All controls of a driverless carrier sit on one removable tray above the lift's chain. Datum: vehicle centre, x across, y rearward.

- Four rubber mounts with M6 sockets: (±68, −170), (±170, 235). They let the tray move a few millimetres.
- Walls at x ±283, y −197 and y 347.
- Upright 50 mm tubes at (±230, −145) and (±230, 295).
- A motor bracket, 90 mm wide, rises through the middle at (0, 75). Its four screws, at y −17 and 167, are tightened from above.
- Units with two M4 screws at opposite corners, footprints in mm: 120 × 164, 110 × 164, two 110 × 100, two 56 × 84, 56 × 108, 40 × 74, two 50 × 74, 100 × 64.
- A 180 mm rail on two M4; a 110 × 130 board on six M3.
- About 6 kg in all. Nothing may hang below, where the chain runs.
- 40 a year.

Since nothing may hang below, every unit screws into the tray itself. That asks for thickness: 6 mm of 6061-T6 gives an M4 thread one and a half diameters, and stays light on rubber mounts. Steel would be three times as heavy.

The four tubes shape the outline into a cross. The long part is 400 × 530 mm and passes the tubes by 5 mm. The wide part is 550 × 340 mm and fills the space between them. The walls are 7 to 8 mm away, so the tray can move on its mounts without knocking.

A 120 × 224 mm window lets the motor bracket through with 15 mm on each side, and a key reaches its screws there.

The plate is laser-cut, with 24 holes tapped M4 and six M3, and four 6.6 mm holes for the mounts. The outline's corners have an 8 mm radius. Anodising protects it from damp.

The model, in CadQuery:

```python
"""Electronics plate."""

import cadquery as cq

BODY_W = 580
PANEL_T = 2
WALL_T = 5
BASE_T = 6
IN_X = BODY_W / 2 - PANEL_T - WALL_T
LIFT_Y = 75  # middle of the lift, where the motor bracket rises
RAIL_X = 230
JACK_DY = 220
BULKHEAD_DY = 272
TUBE_D = 50
BRACKET_W = 90
BRACKET_FOOT = 112
MOUNTS = [(-68, -170), (68, -170), (-170, 235), (170, 235)]
IO_AT = (-135, 50)
IO_HOLES = [(s * x, y) for s in (-1, 1) for x, y in ((50, -60), (32, -5), (50, 60))]
DIN_AT = (-170, 175)
DIN_SCREWS = (-78, 78)
UNITS = {
    "Traction controller": ((120, 140, 55), {"plus": (42, 50, 18), "minus": (14, 50, 18), "branch": (-14, 50, 12), "motor": (-10, -50, 18), "feedback": (-36, -50, 12), "bus in": (-46, 0, 10), "bus out": (-46, 26, 10), "torque off": (-18, 0, 10)}, [(138, -105)]),
    "Axis controller": ((110, 76, 35), {"supply": (38, 22, 12), "branch": (38, -22, 12), "motor": (-38, -22, 12), "bus in": (-38, 22, 10), "bus out": (0, 22, 10), "encoder": (0, -22, 10)}, [(0, -135), (135, 45)]),
    "Contactor": ((56, 60, 75), {"in": (-14, 16, 18), "out": (14, -16, 18), "coil and mirror contact": (-16, -18, 10)}, [(110, 165), (215, 165)]),
    "Fuse block": ((56, 84, 35), {"in": (14, 28, 18), "out": (14, -28, 18), "charge": (-16, 28, 14), "logic": (-16, -28, 10)}, [(-110, 287)]),
    "Branch fuse": ((40, 50, 30), {"in": (0, -14, 12), "out": (0, 14, 12)}, [(235, 20)]),
    "Precharge resistor": ((50, 50, 20), {"in": (-12, 0, 8), "out": (12, 0, 8)}, [(110, 280)]),
    "Return bar": ((100, 40, 25), {"battery": (35, 0, 18), "drives": (8, 0, 18), "charge": (-16, 0, 14), "logic": (-38, 0, 10)}, [(0, 300)]),
    "Computer": ((110, 140, 50), {"supply": (40, 52, 10), "board": (16, 52, 10), "bus": (40, 10, 10), "aerial": (-40, 0, 8), "front sensor": (-40, 26, 10), "rear sensor": (-40, 52, 10),
                                  "pendant": (-14, 14, 10), "safety": (-10, 58, 10), "reader": (12, 28, 10), "seat 1": (14, 2, 10), "seat 2": (40, 31, 10)}, [(-138, -105)]),
    "Sounder": ((50, 50, 35), {"lead": (0, 0, 10)}, [(-235, 40)]),
}
PASS = {3: 3.4, 4: 4.5, 5: 5.5, 6: 6.6, 8: 9, 10: 11}


def about(centre, points):
    return [(centre[0] + x, centre[1] + y) for x, y in points]


def plate(size, corner):
    return slab(size).edges("|Z").fillet(corner)


def slab(size):
    return cq.Workplane("XY").center(0, LIFT_Y).rect(*size).extrude(BASE_T)


def unit_ears(size):
    return [(s * (size[0] / 2 - 10), s * (size[1] / 2 + 6)) for s in (-1, 1)]


def unit_screws():
    return [spot for size, _, places in UNITS.values() for at in places for spot in about(at, unit_ears(size))]


outline = (
    slab((2 * RAIL_X - TUBE_D - 10, 2 * BULKHEAD_DY - 14))
    .union(slab((2 * IN_X - 16, 2 * JACK_DY - 100)))
    .edges("|Z")
    .fillet(8)
)
window = plate((BRACKET_W + 30, 2 * BRACKET_FOOT), 10)  # a key reaches the tension screws through it

result = (
    outline.cut(window)
    .faces(">Z")
    .workplane(origin=(0, 0, 0))
    .pushPoints(MOUNTS)
    .hole(PASS[6])
    .pushPoints(unit_screws() + [(DIN_AT[0] + x, DIN_AT[1]) for x in DIN_SCREWS])
    .hole(4)
    .pushPoints(about(IO_AT, IO_HOLES))
    .hole(3)
)
```
